This is the output of a wing servo: 0.70 N m at stall, 0.23 steady, and 61 N sideways at z 12. Datum: underside of its toothed wheel, z up.

- Driver: steel pinion, 10 teeth, module 0.3, 20°, shift +0.35, 5.7 away toward -y, teeth z -0.2 to 2.97; backlash 0.02.
- Bearings: bore 2.5, z -6.8 to -4.3; bore 5, z 3.0 to 5.5, inner ring 6 outside. Leave 0.1 end float.
- On the driver's axis, an 8.1 wheel passes at z -3.6 to -3.0 and a 7.8 wheel at z -1.8 to -0.2.
- Case bore round the wheel: 9.1.
- Top, to z 10.9: 5 mm spline, 25 teeth, one of them 47° from +x toward +y at neutral; M2 thread for a screw entering 4.2.
- Below: sprung sensor post, 1.4 across, 1.1 over flats that face +y and -y at neutral, tip z -3.8.
- Travel must end 80° either side of +y, on aluminium faces parallel to those radii and 0.95 beyond them, radius 3.6 to 4.5, z -2.1 to -0.2.

3,000 a year.

Centres of 5.7 give 28 teeth, 8.8 over the tips. With a 2.8 face the flanks see about 2,450 MPa at stall, so the steel is 16MnCr5, hardened to 60 HRC on teeth and stop.

The stop is a block 1.9 wide and 1.9 high under the wheel, in one with it. It runs up through the wheel and fills tooth gaps that never reach the mesh. On the case it presses with about 180 N over 1.4 mm², or 130 MPa. A hob would cut those gaps open, so the part is metal injection moulded, with spline and sensor recess formed in the same shot. The M2 thread is then tapped, and both journals are ground true to the teeth.

The shaft is 3.1 across, which clears the 8.1 wheel by 0.1. Journals are 0.01 under the bearing bores, so the bearings slip off for repair. A 6 mm shoulder ends at z 2.9 and leaves the float. The recess is 1.04 over its flats, so the 1.1 post grips without play.

CAD program (CadQuery, mm):

```python
"""Output gear. Wheel, stop, shaft and spline in one; its origin is the underside of the wheel.

The stop is drawn on +X; at neutral the part stands turned by 90 degrees about Z, with the stop on the brief's +y.
"""

import math
import cadquery as cq

BOTTOM_H, MIDDLE_H, TOP_H = 16, 8, 10.5
LEAD_IN, FINE_LEAD_IN = 0.2, 0.1
LUG_OUT = 6
BOTTOM_Z = LUG_OUT
MIDDLE_Z = BOTTOM_Z + BOTTOM_H
TOP_Z = MIDDLE_Z + MIDDLE_H
ROOF_Z = TOP_Z + TOP_H
HORN_SCREW_D, HORN_SCREW_PITCH = 2, 0.4
MODULE, PRESSURE_ANGLE, ROOT_FILLET = 0.3, 20, 0.1
WHEEL_TEETH, WHEEL_D, WHEEL_SHIFT, BACKLASH = 28, 8.8, -0.35, 0.02
FACE = {1: 0.6, 2: 0.6, 3: 0.7, 4: 1.6, 5: 2.8}
JOURNAL_SLIP = 0.01
THRUST, END_PLAY = 0.12, 0.03  # length of a hub, and play at each thrust face
WHEEL_GAP = 0.25
OUTPUT_GAP = 0.2
DECK_Z = TOP_Z
WHEEL_Z = {n: DECK_Z + END_PLAY + THRUST + sum(FACE[k] + WHEEL_GAP for k in range(1, n)) for n in range(1, 5)}
WHEEL_Z[5] = WHEEL_Z[4] + FACE[4] + OUTPUT_GAP
UPPER_BEARING_BORE, UPPER_BEARING_W, UPPER_BEARING_LAND = 5, 2.5, 6  # MR95, the largest that the case takes round the spline
LOWER_BEARING_BORE, LOWER_BEARING_W = 2.5, 2.5  # 692X
ROOF_LIP = 0.4
END_FLOAT = 0.1  # of the output between its bearings, so that the case screws cannot preload them
UPPER_BEARING_Z = ROOF_Z - ROOF_LIP - UPPER_BEARING_W
LOWER_BEARING_Z = 27.8
SPLINE_D, SPLINE_ROOT_D, SPLINE_TEETH, SPLINE_LAND = 4.95, 4.45, 25, 0.08
SPLINE_TOP_Z = 45.5
SPLINE_CHAMFER = 0.3
SHAFT_D = 3.1
UPPER_JOURNAL_D = UPPER_BEARING_BORE - JOURNAL_SLIP
LOWER_JOURNAL_D = LOWER_BEARING_BORE - JOURNAL_SLIP
OUTPUT_Z = LOWER_BEARING_Z + 0.1
OUTPUT_TURN = 90  # at neutral the stop points away from the mesh
HORN_THREAD_DEPTH, HORN_DRILL_DEPTH = 5, 6
RECESS_D, RECESS_FLATS, RECESS_DEPTH = 1.5, 1.04, 3.1  # takes the potentiometer's post
STOP_W = 1.9
STOP_H = 1.9
HORN_ANGLE = 47


def polar(r, angle):
    return cq.Vector(r * math.cos(math.radians(angle)), r * math.sin(math.radians(angle)), 0)


def half_tooth(r):
    """Half the angle of an involute tooth at radius r; the flank is radial inside the base circle."""
    alpha = math.radians(PRESSURE_ANGLE)
    pitch_r = MODULE * WHEEL_TEETH / 2
    thickness = MODULE * (math.pi / 2 + 2 * WHEEL_SHIFT * math.tan(alpha)) - BACKLASH / 2
    at_r = math.acos(min(pitch_r * math.cos(alpha) / r, 1))
    return math.degrees(thickness / (2 * pitch_r) + math.tan(alpha) - alpha - math.tan(at_r) + at_r)


def teeth():
    """Section of a spur gear, with a tooth on +X."""
    root = MODULE * (WHEEL_TEETH - 2.5 + 2 * WHEEL_SHIFT) / 2
    tip, pitch = WHEEL_D / 2, 360 / WHEEL_TEETH
    base = MODULE * WHEEL_TEETH / 2 * math.cos(math.radians(PRESSURE_ANGLE))
    radii = (base, (base + tip) / 2, tip)
    foot = half_tooth(base)
    toe = foot + math.degrees(ROOT_FILLET / root)
    tooth = []
    for side in (-1, 1):
        flank = [polar(r, side * half_tooth(r)) for r in radii]
        heel = polar(root + ROOT_FILLET, side * foot)
        tooth += [
            cq.Edge.makeThreePointArc(*flank),
            cq.Edge.makeLine(heel, flank[0]),
            cq.Edge.makeTangentArc(heel, polar(-1, side * foot), polar(root, side * toe)),
        ]
    tooth.append(cq.Edge.makeThreePointArc(*[polar(tip, side * half_tooth(tip)) for side in (-1, 0, 1)]))
    tooth.append(cq.Edge.makeThreePointArc(polar(root, toe), polar(root, pitch / 2), polar(root, pitch - toe)))
    axis = cq.Vector(0, 0, 0), cq.Vector(0, 0, 1)
    return cq.Wire.assembleEdges([edge.rotate(*axis, k * pitch) for k in range(WHEEL_TEETH) for edge in tooth])


def serration():
    """Points of the output spline's section, with a tooth on +X."""
    tip, root, pitch = SPLINE_D / 2, SPLINE_ROOT_D / 2, 360 / SPLINE_TEETH
    land = math.degrees(SPLINE_LAND / SPLINE_D)
    tooth = [(root, land - pitch / 2), (tip, -land), (tip, land), (root, pitch / 2 - land)]
    return [polar(r, angle + k * pitch) for k in range(SPLINE_TEETH) for r, angle in tooth]


def level(z):
    return cq.Workplane("XY", origin=(0, 0, z))


z0 = WHEEL_Z[5]
output = level(0).newObject([teeth()]).toPending().extrude(FACE[5])

# Stop under the wheel; it fills the gaps of three teeth that never mesh
stop = (
    level(-STOP_H)
    .circle(WHEEL_D / 2)
    .extrude(STOP_H + FACE[5])
    .intersect(level(-STOP_H).box(WHEEL_D, STOP_W, STOP_H + FACE[5], centered=(False, True, False)))
)
output = output.union(stop)

# Lower shaft and journal
output = (
    output
    .union(level(0).circle(SHAFT_D / 2).extrude(-(z0 - LOWER_BEARING_Z - LOWER_BEARING_W)))
    .union(level(0).circle(LOWER_JOURNAL_D / 2).extrude(-(z0 - OUTPUT_Z)))
    .faces("<Z").edges().chamfer(LEAD_IN)
)

# Upper shoulder, journal and spline
spline = (
    level(UPPER_BEARING_Z + UPPER_BEARING_W - z0)
    .polyline(serration())
    .close()
    .extrude(SPLINE_TOP_Z - UPPER_BEARING_Z - UPPER_BEARING_W)
    .rotate((0, 0, 0), (0, 0, 1), HORN_ANGLE - OUTPUT_TURN)
)
output = (
    output
    .union(level(0).circle(UPPER_BEARING_LAND / 2).extrude(UPPER_BEARING_Z - END_FLOAT - z0))
    .union(level(0).circle(UPPER_JOURNAL_D / 2).extrude(UPPER_BEARING_Z + UPPER_BEARING_W - z0))
    .union(spline)
)
r, top = SPLINE_D / 2, SPLINE_TOP_Z - z0
output = output.cut(
    cq.Workplane("XZ")
    .polyline([(r - SPLINE_CHAMFER, top), (r + SPLINE_CHAMFER, top - 2 * SPLINE_CHAMFER), (r + SPLINE_CHAMFER, top)])
    .close()
    .revolve(360, (0, 0, 0), (0, 1, 0))
)

# M2 for the horn screw
output = (
    output
    .cut(level(top).circle(HORN_SCREW_D / 2).extrude(-HORN_THREAD_DEPTH))
    .cut(level(top).circle((HORN_SCREW_D - HORN_SCREW_PITCH) / 2).extrude(-HORN_DRILL_DEPTH))
)

# Recess for the potentiometer's post
recess = (
    level(OUTPUT_Z - z0)
    .circle(RECESS_D / 2)
    .extrude(RECESS_DEPTH)
    .intersect(level(OUTPUT_Z - z0).box(RECESS_FLATS, 2 * RECESS_D, RECESS_DEPTH, centered=(True, True, False)))
)
output = output.cut(recess)
rim = output.faces("<Z").val().innerWires()[0].Edges()
output = output.newObject(rim).chamfer(FINE_LEAD_IN)

result = output
```
